When a robot vacuum is picked up, a pair of these keeps its caster unit, 120 g in all, from sliding down two 7.2 mm posts. Each goes round a post, between a flat plastic face above and a washer below; the faces are 22.5 mm apart at rest and 12.5 mm when the lift is raised. The upper face is sound out to a diameter of 10 mm. The lift's motor works against the pair, which may press with 7 N at most when raised. Floors are damp at times; 600,000 are needed a year, two to a unit.

The pair must hold 0.12 x 9.81 = 1.2 N at rest yet stay under 7 N after 10 mm more travel. That calls for a soft spring with some preload.

- Stainless wire of 0.6 mm stands the damp without plating.
- An outside diameter of 9 mm leaves 7.8 inside, so the coil slides freely on the post and stays on the sound part of its seat.
- Eight active coils give 70,000 x 0.6^4 / (8 x 8.4^3 x 8) = 0.24 N/mm.
- A free length of 26 mm over the unground ends gives 3.5 mm of preload. The pair presses with 1.7 N at rest and 6.5 N when raised. The program's 25.5 mm leaves out 0.25 mm of wire at each end.

One closed turn at each end gives a flat seat. Ten turns of wire are about 6 mm solid, well short of the 12.5 mm left when raised. The shear stress there is 8 x 3.2 x 8.4 / (pi x 0.6^3) = 320 MPa before the correction for curvature, modest for spring wire.

The model, in FreeCAD:

```python
"""Spring. Right-handed, with one closed turn at each end."""

from math import cos, pi, sin
import FreeCAD as App
import Part
from FreeCAD import Vector

SPRING_D, SPRING_WIRE, SPRING_L, SPRING_COILS = 9, 0.6, 25.5, 8

r, pitch = (SPRING_D - SPRING_WIRE) / 2, (SPRING_L - 2 * SPRING_WIRE) / SPRING_COILS
closed = SPRING_WIRE + 0.06
height = lambda t: SPRING_WIRE + pitch * min(max(t - 1, 0), SPRING_COILS) + closed * (min(t - 1, 0) + max(t - 1 - SPRING_COILS, 0))
turns = [k / 12 for k in range(2, 12 * (SPRING_COILS + 2) - 1)]

curve = Part.BSplineCurve()
curve.interpolate([Vector(r * cos(2 * pi * t), r * sin(2 * pi * t), height(t)) for t in turns])
coil = curve.toShape()

start = coil.FirstParameter
profile = Part.Wire(Part.Circle(coil.valueAt(start), coil.tangentAt(start), SPRING_WIRE / 2).toShape())
spring = Part.Wire(coil).makePipeShell([profile], True, True)

result = spring
Part.show(result)
```
